Hot gas from a 104 kW diesel has to travel from the turbocharger's flange, which faces up, to a bellows on the silencer, whose open end also faces up. With the centre of the turbo flange's upper face as datum, the bellows' end lies 335 mm forward, 245 mm to the right and 56 mm lower; the flange has a 68.1 mm bore and the bellows is 76.1 mm across. A straight stretch must carry a guard 236 mm long where people could touch it, the pipe shakes with the engine, spray hits it hot, and 25 are needed a year.

Both ends face up, so the pipe has to rise, cross over and come down again. Two bends do it: 65° above the turbo and 115° above the bellows. One bent tube has no butt welds between its ends to crack.

It is 76.1 mm stainless 304 with a 4 mm wall, which matches the bellows and gives the flange's 68.1 mm bore. Both bends use a 100 mm centreline radius, so one bending tool makes them. That is tight: the outside of each bend stretches by about 38 %, and the 4 mm wall thins to some 2.9 mm. The thick wall allows for this and for rust from spray on hot metal.

The sloping stretch is 459 mm between bend corners. The bends use 63 and 158 mm of it, which leaves 237 mm straight, just enough for the guard. The last leg drops vertically, in line with the bellows.

CAD program (build123d, mm):

```python
"""Exhaust pipe, drawn where it stands in the vehicle: x forward, y left, z up from the ground.

The centre of the turbo flange's upper face lies at (410, -225, 986.03).
"""

import math
from functools import cache
from build123d import *

T10 = 9.53
DN65 = 76.1
EXHAUST_R = 100
BELLOWS_L = 150
TURBO_GASKET = 1.5
SILENCER_TOP = 780
EXHAUST_WALL = 4
TURBO_AT = (410, -225, 975)
EXHAUST_KNEES = ((410, -225, 1095), (745, -470, 1290))
Z = Vector(0, 0, 1)
CUT = Mode.SUBTRACT


def bent_line(points, radii):
    """A polyline with an arc in each corner."""
    points, edges = [Vector(p) for p in points], []
    radii = radii if isinstance(radii, (list, tuple)) else [radii] * len(points)
    last = points[0]
    for a, b, c, r in zip(points, points[1:], points[2:], radii):
        u, v = (b - a).normalized(), (c - b).normalized()
        half = math.radians(u.get_angle(v)) / 2
        start, end = b - u * r * math.tan(half), b + v * r * math.tan(half)
        edges += [Edge.make_line(last, start), Edge.make_three_point_arc(start, b + (v - u).normalized() * r * (1 / math.cos(half) - 1), end)]
        last = end
    return Wire([*edges, Edge.make_line(last, points[-1])])


def pipe(points, radius, d, wall):
    with BuildPart() as tube:
        with BuildSketch(Plane(Vector(points[0]), z_dir=Vector(points[1]) - Vector(points[0]))):
            Circle(d / 2)
            Circle(d / 2 - wall, mode=CUT)
        sweep(path=bent_line(points, radius))
    return tube.part


EXHAUST_POINTS = [Vector(TURBO_AT) + Z * (TURBO_GASKET + T10), *map(Vector, EXHAUST_KNEES), Vector(*EXHAUST_KNEES[1][:2], SILENCER_TOP + BELLOWS_L)]


@cache
def make_exhaust_pipe():
    return pipe(EXHAUST_POINTS, EXHAUST_R, DN65, EXHAUST_WALL)


result = make_exhaust_pipe()
```
